A hydraulic cylinder on a log grapple needs its rod end closed, sealed and guided. The barrel is 60 mm outside with a 50 mm bore, and has an M54 x 1.5 thread in the first 16 mm from its mouth. The rod is 28 mm. Measured inward from the mouth, an 8 mm oil port is centred at 37 mm, and the piston must be stopped at 39 mm, where it pushes with up to 39.2 kN. Outside, the rod's eye comes to within 10 mm of the mouth. Pressure reaches 200 bar, the rod brings in mud and ice, and a farm workshop must be able to change the seals. The quantity is 200 a year.

Four jobs share one turned piece: stop, guide, seal carrier and screwed lid. Ductile iron bar is strong enough for the thread and runs well on a chromed rod, so the 28.1 mm bore guides the rod directly.

The inner end reaches 39 mm into the barrel and stops the piston. Its last 6 mm is reduced to 44 mm, so oil from the port still gets round it when the piston is home. About 11 mm of full thread carries the stop load: 39,200 / 916 mm² = 43 MPa in shear.

Outside, a 45 x 3 O-ring sits in a 5.5 mm groove with a back-up ring on its dry side. Inside are grooves for a rod seal and, at the mouth, a wiper. The flange is only 6 mm thick and leaves 4 mm to the rod's eye. Two 5 mm holes take a pin spanner.

CAD program (build123d, mm):

```python
"""Gland. Z runs outward along the rod, and the barrel's mouth is at z = 308."""

from math import radians, tan
from build123d import *

BARREL_D = 60
STROKE = 180
BARREL_FROM = 54
BARREL_TO = 308
BASE_SPIGOT = 7
PISTON_L = 28
GLAND_THREAD_D, GLAND_THREAD_L, GLAND_FLANGE, GLAND_NOSE, GLAND_D, GLAND_BORE = 54, 16, 6, (44, 6), 49.9, 28.1
GLAND_RELIEF = (51.6, 3)
GLAND_RING_GROOVE = (45, 5.5)
GLAND_GROOVE_AT = 280
ROD_SEAL_GROOVE, ROD_SEAL_AT, WIPER_GROOVE, WIPER_AT, WIPER_MOUTH = (36, 6.5), 296, (36, 4), 309, 32
SPANNER_HOLE, SPANNER_CIRCLE = (5, 4), 46
PISTON_SHUT = BARREL_FROM + BASE_SPIGOT + PISTON_L
GLAND_FROM = PISTON_SHUT + STROKE
GLAND_TO = BARREL_TO + GLAND_FLANGE


def ring(bore, outside, height, foot=0):
    with BuildPart(mode=Mode.PRIVATE) as part:
        with BuildSketch(Plane.XY.offset(foot)):
            Circle(outside / 2)
            if bore:
                Circle(bore / 2, mode=Mode.SUBTRACT)
        extrude(amount=height)
    return part.part


def turned(section, grooves=(), recesses=()):
    """A half section (radius, z) turned about Z, with grooves outside and recesses inside."""
    cuts = [ring(d, 2 * BARREL_D, w, z - w / 2) for (d, w), z in grooves] + [ring(0, d, w, z - w / 2) for (d, w), z in recesses]
    with BuildPart(mode=Mode.PRIVATE) as part:
        with BuildSketch(Plane.XZ):
            Polygon(*section, align=None)
        revolve(axis=Axis.Z)
        for cut in cuts:
            add(cut, mode=Mode.SUBTRACT)
    return part.part


def drilled(d, depth, tap_d=0, tap_l=0):
    """The room that a drill with its point, and then a tap, leave below z = 0."""
    mouth = [(tap_d / 2, -tap_l), (tap_d / 2, 0)] if tap_d else []
    return turned([(0, -depth - d / 2 / tan(radians(70))), (d / 2, -depth), (d / 2, -tap_l), *mouth, (0, 0)])


THREAD_FROM = BARREL_TO - GLAND_THREAD_L
GLAND_OUTLINE = [(GLAND_NOSE[0] / 2 - 1, GLAND_FROM), (GLAND_NOSE[0] / 2, GLAND_FROM + 1), (GLAND_NOSE[0] / 2, GLAND_FROM + GLAND_NOSE[1]),
                 (GLAND_D / 2 - 0.5, GLAND_FROM + GLAND_NOSE[1]), (GLAND_D / 2, GLAND_FROM + GLAND_NOSE[1] + 0.5), (GLAND_D / 2, THREAD_FROM),
                 (GLAND_THREAD_D / 2, THREAD_FROM + 2), (GLAND_THREAD_D / 2, BARREL_TO), (BARREL_D / 2, BARREL_TO),
                 (BARREL_D / 2, GLAND_TO - 1.5), (BARREL_D / 2 - 1.5, GLAND_TO)]
GLAND_GROOVES = [(GLAND_RING_GROOVE, GLAND_GROOVE_AT), (GLAND_RELIEF, BARREL_TO - GLAND_RELIEF[1] / 2)]
GLAND_RECESSES = [(ROD_SEAL_GROOVE, ROD_SEAL_AT), (WIPER_GROOVE, WIPER_AT)]

bore = [(WIPER_MOUTH / 2, GLAND_TO), (WIPER_MOUTH / 2, WIPER_AT), (GLAND_BORE / 2, WIPER_AT), (GLAND_BORE / 2, GLAND_FROM + 0.5), (GLAND_BORE / 2 + 0.5, GLAND_FROM)]
hole = drilled(*SPANNER_HOLE)
with BuildPart() as gland:
    add(turned(GLAND_OUTLINE + bore, GLAND_GROOVES, GLAND_RECESSES))
    with Locations((0, 0, GLAND_TO)):
        with PolarLocations(SPANNER_CIRCLE / 2, 2):
            add(hole, mode=Mode.SUBTRACT)

result = gland.part
```
